This cover closes the gear room of a micro servo and hangs the servo in its tray. Datum: middle of the seam with the frame, z up, millimetres.

- Frame: 16.3 x 8.2 outline; a lip 1.1 high, 0.63 inside it, cut away at the four corners to leave room for bosses; pegs 1 dia x 2.2 at (-7.15, ±3.1). Two 1 mm tapping screws rise at (6.45, ±2.4) to z = 2.3.
- Tray: 16.6 x 8.6 cut-out, its face at z = 0, 1.7 screws 19.8 apart on the centre line.
- Output at x = -4.05: wheels up to 3.34 radius, then a 3.42 journal from z = 5.8 to 7.1. Its thrust collar ends at z = 5.8.
- A lug on the output, 24° wide, 2.4 to 3.25 radius, top at z = 6.25, points to -x at neutral and must stop at ±94°.
- Gear pin: 0.7 dia, at x = -0.05, top at z = 6.7; similar wheels up to z = 2.6, then a pinion of 1.15 radius up to z = 5.8.
- Motor pinion: 0.96 radius, pressed on its shaft at x = 3.95, top at z = 0.8 with a gate's stub on it. The cover must keep it from working off.
- The output arm sweeps above z = 9.6.
- Stall 27.3 mN m; pushrod pull 5.4 N. Dust outside. 200,000 a year.

The wheels take nearly the whole width: 3.34 mm of radius and 0.2 mm of room leave 0.56 mm of wall. I mould the cover in PA6, which fills such walls, and relieve them beside the large wheels.

A round tower, flush with the case, carries the output in a hub with a 3.45 mm bore, 1.2 mm long. The hub's lower face at z = 5.9 leaves the collar 0.1 mm of end play. Two ribs under the roof catch the lug at ±94°. At stall they bear 9.7 N on 0.85 x 0.35 mm, or 32 MPa. A lobe beside the tower holds the pin's upper end, so the pin is supported on both sides of the gears.

Half-round ears, 0.8 mm thick, have 1.8 mm holes. The screws bite into 0.8 mm pilots, 2.9 mm deep, in 2.1 mm bosses. The pegs press into ribbed sockets in 1.7 mm bosses, slim enough to clear the wheels. The gate sits on the pin's boss, well below the arm.

The model, in build123d:

```python
"""Top cover. The gear cover with tower, lobe and ears. Its origin is the middle of the upper seam; constants that give a level count from the servo's base, 10.4 below."""

from collections import namedtuple
from math import asin, copysign, degrees, radians, tan
from build123d import *

LENGTH, WIDTH, HEIGHT = 16.3, 8.2, 17.5
UPPER_SEAM = 10.4
DECK = 15
TOWER_TOP = 17.4
CORNER = 0.35
EDGE = 0.2
WALL = 0.6
DRAFT = 0.5
LEAD_IN, FINE_LEAD_IN, LEAD_ANGLE, ROOT_R = 0.3, 0.15, 30, 0.15
BEVEL_RUN = 2.75
BEVEL_DROP = 1.85
TOWER_R, LOBE_R, COLLAR_D = WIDTH / 2 - 0.02, 2.5, 4.1
WEB_H, WEB_FLARE, WEB_LEAN = 1.1, 0.1, 8  # the low web that blends the lobe into the tower
BOSS_D, BOSS_H, STUB_H = 1.8, 0.4, 0.2
EAR_T, EAR_EDGE, EAR_HOLE, EAR_PITCH = 0.8, 0.3, 1.8, 19.8
GATE_D = 0.8
SCREW_INSET = 1.7
SCREW_BOSS_D, SCREW_PILOT, SCREW_PILOT_DEPTH = 2.1, 0.8, 2.9
PEG_D = 1
PEG_INSET = 1
PEG_PRESS = 0.04
PEG_BOSS_D = 1.7
PEG_SOCKET_DEPTH = 3.4
SCREW_PLACES = [(LENGTH / 2 - SCREW_INSET, k * (WIDTH / 2 - SCREW_INSET)) for k in (1, -1)]
PEG_PLACES = [(PEG_INSET - LENGTH / 2, k * (WIDTH / 2 - PEG_INSET)) for k in (1, -1)]
CENTRES, OUTPUT_X = 4, -4.05
PIN_X, MOTOR_X = OUTPUT_X + CENTRES, OUTPUT_X + 2 * CENTRES
PIN_D = 0.7
PIN_L = 9
SLIP = 0.03
END_PLAY = 0.1
CLEAR = 0.2
PRESS = 0.02
LIGHT_PRESS = 0.01
CRUSH = 0.045
CRUSH_R = 0.12
Teeth = namedtuple("Teeth", "module count pressure_angle shift tip")
FINE_WHEEL = Teeth(0.15, 42, 20, 0, 3.34)
FINE_FACE, THIRD_FACE, OUTPUT_FACE, PINION_H, KEEPER_D, KEEPER_GAP = 0.6, 1.15, 2.9, 1, 0.9, 0.4
FIRST_Z = 10.25
PINION_Z = 10.2
SECOND_Z = FIRST_Z + FINE_FACE + CLEAR
THIRD_Z = SECOND_Z + FINE_FACE + CLEAR
OUTPUT_Z = THIRD_Z + THIRD_FACE + CLEAR
THRUST_Z = OUTPUT_Z + OUTPUT_FACE + CLEAR  # the faces in the top cover that keep both stacks down
ROOF_Z = TOWER_TOP - WALL
PIN_Z = TOWER_TOP + BOSS_H - WALL - END_PLAY - PIN_L
SPLINE_D = 3.4
JOURNAL_D = SPLINE_D + 0.02  # it stands just over the crests
JOURNAL_BORE = JOURNAL_D + SLIP
THRUST_D = 4.5
TRAVEL = 90
OVERTRAVEL = 4
LUG_ANGLE = 24
STOP_ANGLE = 24
ON_PLANE = (Align.CENTER, Align.CENTER, Align.MIN)


def sector(inner, outer, start, angle):
    with BuildSketch() as ring:
        with BuildLine():
            inside, outside = CenterArc((0, 0), inner, start, angle), CenterArc((0, 0), outer, start, angle)
            Line(inside @ 0, outside @ 0)
            Line(inside @ 1, outside @ 1)
        make_face()
    return ring.sketch


def tight_hole(d, flat=0.0, press=PRESS, ribs=3):
    """A hole with crush ribs for a shaft of d, which may have a flat toward +x."""
    with BuildSketch() as hole:
        Circle((d - press) / 2)
        with PolarLocations(d / 2 - CRUSH + CRUSH_R, ribs):
            Circle(CRUSH_R, mode=Mode.SUBTRACT)
        with Locations((d / 2 - flat, 0)):
            Rectangle(d, d, align=(Align.MIN, Align.CENTER), mode=Mode.SUBTRACT)
    return hole.sketch


def lead_in(d, depth=LEAD_IN):
    """Chamfers the mouth of a hole of d that runs along +z from the present location, and the ends of its crush ribs."""
    slope = tan(radians(LEAD_ANGLE))
    Cone(d / 2 + depth * slope, d / 2 - 2 * CRUSH, depth + 2 * CRUSH / slope, align=ON_PLANE, mode=Mode.SUBTRACT)


def case_outline(inset=0.0):
    with BuildSketch() as outline:
        RectangleRounded(LENGTH - 2 * inset, WIDTH - 2 * inset, CORNER - inset / 6)
    return outline.sketch


def corner_bosses(places, d, inset):
    """Bosses of d, each joined fully to both walls of its corner, up to inset from the outside."""
    with BuildSketch() as bosses:
        with Locations(*[(x + copysign(d / 2, x), y + copysign(d / 2, y)) for x, y in places]):
            RectangleRounded(2 * d, 2 * d, d / 2)
        add(case_outline(inset), mode=Mode.INTERSECT)
    return bosses.sketch


def level(z):
    return Plane.XY.offset(z - UPPER_SEAM)

bevel = Plane((LENGTH / 2 - BEVEL_RUN, 0, DECK - UPPER_SEAM), z_dir=(BEVEL_DROP, 0, BEVEL_RUN))
with BuildPart() as ears:
    with BuildSketch():
        SlotCenterToCenter(LENGTH, WIDTH)
    extrude(amount=EAR_T, taper=DRAFT)
    fillet(ears.edges().group_by(Axis.Z)[-1], EAR_EDGE)
    with GridLocations(EAR_PITCH, 0, 2, 1):
        Hole(EAR_HOLE / 2, 2 * EAR_T)
    with BuildSketch(Plane.XZ):  # blends at the roots
        with Locations((0, EAR_T)):
            Rectangle(LENGTH + 2 * (EDGE - SLIP), 2 * EDGE)
        with Locations((0, EAR_T + EDGE)), GridLocations(LENGTH + 2 * (EDGE - SLIP), 0, 2, 1):
            Circle(EDGE, mode=Mode.SUBTRACT)
    extrude(amount=WIDTH / 2 - CORNER - EAR_EDGE / 2, both=True)
with BuildPart() as web:
    large, small = TOWER_R - EDGE, LOBE_R + WEB_FLARE
    side = 90 - degrees(asin((large - small) / CENTRES))
    with BuildSketch(level(DECK)):
        with BuildLine():
            rear, front = CenterArc((OUTPUT_X, 0), large, side, 360 - 2 * side), CenterArc((PIN_X, 0), small, -side, 2 * side)
            Line(rear @ 0, front @ 1)
            Line(rear @ 1, front @ 0)
        make_face()
    extrude(amount=WEB_H, dir=(0, 0, 1), taper=WEB_LEAN)
    fillet(web.edges().group_by(Axis.Z)[-1], EDGE)
with BuildPart() as tower:
    for x, r, foot in ((OUTPUT_X, TOWER_R, UPPER_SEAM), (PIN_X, LOBE_R, DECK - WALL)):
        with BuildSketch(level(foot)), Locations((x, 0)):
            Circle(r)
        extrude(amount=TOWER_TOP - foot, taper=DRAFT)
    fillet(tower.faces().sort_by(Axis.Z)[-1].edges(), EDGE)
    for x, d, h in ((OUTPUT_X, COLLAR_D, HEIGHT - TOWER_TOP), (PIN_X, BOSS_D, BOSS_H)):
        with BuildSketch(level(TOWER_TOP)), Locations((x, 0)):
            Circle(d / 2)
        extrude(amount=h, taper=2)
        foot, *_, rim = tower.edges(Select.LAST).filter_by(GeomType.CIRCLE).sort_by(Axis.Z)
        fillet([foot, rim] if h > 2 * ROOT_R else rim, min(0.8 * h, ROOT_R))
    with Locations(level(TOWER_TOP + BOSS_H) * Pos(PIN_X, 0)):
        Cone(GATE_D / 2 + STUB_H / 2, GATE_D / 2, STUB_H, align=ON_PLANE)  # the gate's stub
with BuildPart() as room:
    extrude(case_outline(WALL), DECK - WALL - UPPER_SEAM, taper=DRAFT)
    split(bisect_by=bevel.offset(-WALL), keep=Keep.BOTTOM)
    fillet([e for e in room.edges() if e.bounding_box().min.Z > EAR_T], 0.1)
    for x, r, foot in ((OUTPUT_X, TOWER_R, UPPER_SEAM), (PIN_X, LOBE_R, DECK - 2 * WALL)):
        with BuildSketch(Plane.XZ) as half:
            bottom, top = foot - UPPER_SEAM, ROOF_Z - UPPER_SEAM
            narrowing = (top - bottom) * tan(radians(DRAFT))
            Polygon((x, bottom), (x + r - WALL, bottom), (x + r - WALL - narrowing, top), (x, top), align=None)
            fillet(half.vertices().group_by(Axis.Y)[-1].sort_by(Axis.X)[-1], ROOT_R)
        revolve(axis=Axis((x, 0, 0), (0, 0, 1)))
    # The walls are relieved beside the three large wheels
    for x, top in ((OUTPUT_X, THIRD_Z), (PIN_X, OUTPUT_Z)):
        with BuildSketch(), Locations((x, 0)):
            Circle(FINE_WHEEL.tip + CLEAR)
        extrude(amount=top - UPPER_SEAM, taper=DRAFT)
    # The chamfered mouth leads the lip in
    extrude(case_outline(WALL - FINE_LEAD_IN), 2 * FINE_LEAD_IN, taper=LEAD_ANGLE)
with BuildPart() as bosses:
    for places, d in ((SCREW_PLACES, SCREW_BOSS_D), (PEG_PLACES, PEG_BOSS_D)):
        extrude(corner_bosses(places, d, WALL / 2), DECK - WALL / 2 - UPPER_SEAM, dir=(0, 0, 1), taper=-DRAFT)
    split(bisect_by=bevel.offset(-WALL / 2), keep=Keep.BOTTOM)
with BuildPart() as cover:
    extrude(case_outline(), DECK - UPPER_SEAM, taper=DRAFT)
    split(bisect_by=bevel, keep=Keep.BOTTOM)
    fillet([e for e in cover.edges() if e.bounding_box().min.Z > EAR_T], EDGE)
    add([ears.part, tower.part, web.part])
    add(room.part, mode=Mode.SUBTRACT)
    # Under the roof: a hub for the output's journal, two ribs that stop its lug, and a boss for the gear pin
    stop = 180 - TRAVEL - OVERTRAVEL - LUG_ANGLE / 2
    with BuildSketch(level(THRUST_Z)):
        with Locations((OUTPUT_X, 0)):
            Circle(THRUST_D / 2)
            for start in (stop - STOP_ANGLE, -stop):
                add(sector(JOURNAL_BORE / 2 + CLEAR, TOWER_R - WALL / 2, start, STOP_ANGLE))
        with Locations((PIN_X, 0)):
            Circle(BOSS_D / 2)
    extrude(amount=ROOF_Z - THRUST_Z, dir=(0, 0, 1))
    with Locations(level(THRUST_Z) * Pos(OUTPUT_X, 0)):
        Cylinder(JOURNAL_BORE / 2, HEIGHT - THRUST_Z, align=ON_PLANE, mode=Mode.SUBTRACT)
        lead_in(JOURNAL_BORE, FINE_LEAD_IN)
    socket = level(THRUST_Z) * Pos(PIN_X, 0)
    extrude(socket * tight_hole(PIN_D, press=LIGHT_PRESS), PIN_Z + PIN_L + END_PLAY - THRUST_Z, mode=Mode.SUBTRACT)
    with Locations(socket):
        lead_in(PIN_D)
    # A post keeps the pinion on the motor's shaft, and stays clear of the stub of its gate
    keeper_z = PINION_Z + PINION_H + KEEPER_GAP
    with BuildSketch(level(keeper_z)), Locations((MOTOR_X, 0)):
        Circle(KEEPER_D / 2)
    extrude(amount=DECK - WALL - keeper_z, taper=-DRAFT)
    # Corner bosses, with pilot holes for the case screws and ribbed sockets for the pegs
    add(bosses.part)
    with Locations(*SCREW_PLACES):
        Cylinder(SCREW_PILOT / 2, SCREW_PILOT_DEPTH, align=ON_PLANE, mode=Mode.SUBTRACT)
        lead_in(SCREW_PILOT, FINE_LEAD_IN)
    for at in PEG_PLACES:
        extrude(Pos(at) * tight_hole(PEG_D, press=PEG_PRESS), PEG_SOCKET_DEPTH, mode=Mode.SUBTRACT)
    with Locations(*PEG_PLACES):
        lead_in(PEG_D, FINE_LEAD_IN)

result = cover.part
```
